A reduction gear that takes motion out through the lid of a small closed gearbox. One design serves two gearboxes in each toy robot, 240,000 a year.

Heights are from the underside of its input teeth, mm; all teeth are module 0.5, 20°.
- Input: 36 teeth, driven in one box by a 12-tooth pinion at 12.1 centres, in the other by a single-start worm, 5 pitch diameter, at 11.6.
- Output: 12 teeth, driving gears whose faces lie from about 10.6 to 13.6.
- A fixed 2 mm steel pin enters from below and ends 6 up in one box, 9.25 in the other.
- The lid has a bearing hole, 7.32 at its outer face and widening inward by 0.6° a side. Its inner face is at 2.65, its outer face at 9.05 or 10.35. The lid goes on last, over the gear.
- Output torque up to 35 mNm; up to about 220 rpm.
- Greased once, for life.

The lid must pass over the output teeth, so these have to be smaller than the bearing. Twelve teeth at module 0.5 are 7.0 mm over the tips, and the journal behind them is 7.2 mm at its upper end. It widens downward by 0.6° a side, as the hole does, to 7.34 mm at the lid's inner face, so the running play stays at 0.11 mm in one box and 0.14 mm in the other.

Acetal runs quietly on steel and on plastic with little grease. The input wheel is 2.5 mm wide, the output teeth 4 mm, and the whole gear 13.5 mm long. At 35 mNm the tooth force is 35 / 3 = 11.7 N. Over about 2.9 mm of contact, with a form factor of 0.245, that is 33 MPa, which acetal carries.

The bore fits the pin at 2.12 mm only on 2.7 mm at the wheel end, and widens from there so that the core pin draws. Journal and pin together keep the gear upright. Against the worm, the straight teeth touch at a point, so wear there is to be tested.

The model, in CadQuery:

```python
"""Long gear. A compound gear whose pinion stands out of its case on a journal."""

from math import acos, cos, pi, radians, sin, tan
import cadquery as cq

PIN_DRAFT = 0.6
MODULE = 0.5
BACKLASH = 0.05
PINION_Z = 12
WHEEL_Z = 36
WHEEL_W, PINION_W, LONG_W, LONG_JOURNAL = 2.5, 4.0, 13.5, 7.2  # widths of the input and the output teeth, length overall, and the journal's diameter at its upper end
PIN_D = 2.0
RUN = 0.12


def boss(tip, base, d, draft=PIN_DRAFT):
    """A boss: d across at its tip, and growing by its draft down to its base."""
    r = d / 2 + (tip - base) * tan(radians(draft))
    return (
        cq.Workplane("XZ")
        .polyline([(0, base), (r, base), (d / 2, tip), (0, tip)])
        .close()
        .revolve(360, (0, 0, 0), (0, 1, 0))
    )


def tapered_seat(mouth, d, depth, land=2.8):
    """A deep seat for a steel pin: d across on the land at its far end, and drafted from there to its mouth."""
    r = d / 2 + (depth - land) * tan(radians(PIN_DRAFT))
    profile = [(0, -0.2), (r + 0.45, -0.2), (r, 0.25), (d / 2, depth - land), (d / 2, depth), (0, depth)]
    return (
        cq.Workplane("XZ")
        .polyline([(x, mouth - h) for x, h in profile])
        .close()
        .revolve(360, (0, 0, 0), (0, 1, 0))
    )


def teeth(count, width):
    """A spur gear with involute flanks, and with a tooth on +x."""
    pitch, pressure = MODULE * count / 2, radians(20)
    base, tip, root = pitch * cos(pressure), pitch + MODULE, pitch - 1.25 * MODULE

    def roll(r):
        return tan(acos(min(base / r, 1))) - acos(min(base / r, 1))

    def spot(r, k, hand):
        half = (pi * MODULE / 2 - BACKLASH) / (2 * pitch) + roll(pitch) - roll(r)
        angle = 2 * pi * k / count + hand * half
        return (r * cos(angle), r * sin(angle))

    outline = cq.Workplane("XY").moveTo(*spot(root, 0, -1))
    for k in range(count):
        if k > 0:
            outline = outline.lineTo(*spot(root, k, -1))
        outline = (
            outline.threePointArc(spot(pitch - 0.1, k, -1), spot(tip, k, -1))
            .lineTo(*spot(tip, k, 1))
            .threePointArc(spot(pitch - 0.1, k, 1), spot(root, k, 1))
        )
    return outline.close().extrude(width)


result = (
    teeth(WHEEL_Z, WHEEL_W)
    .union(boss(LONG_W - PINION_W, 1, LONG_JOURNAL))
    .union(teeth(PINION_Z, LONG_W))
    .cut(tapered_seat(LONG_W, PIN_D + RUN, LONG_W + 0.1))
)
```
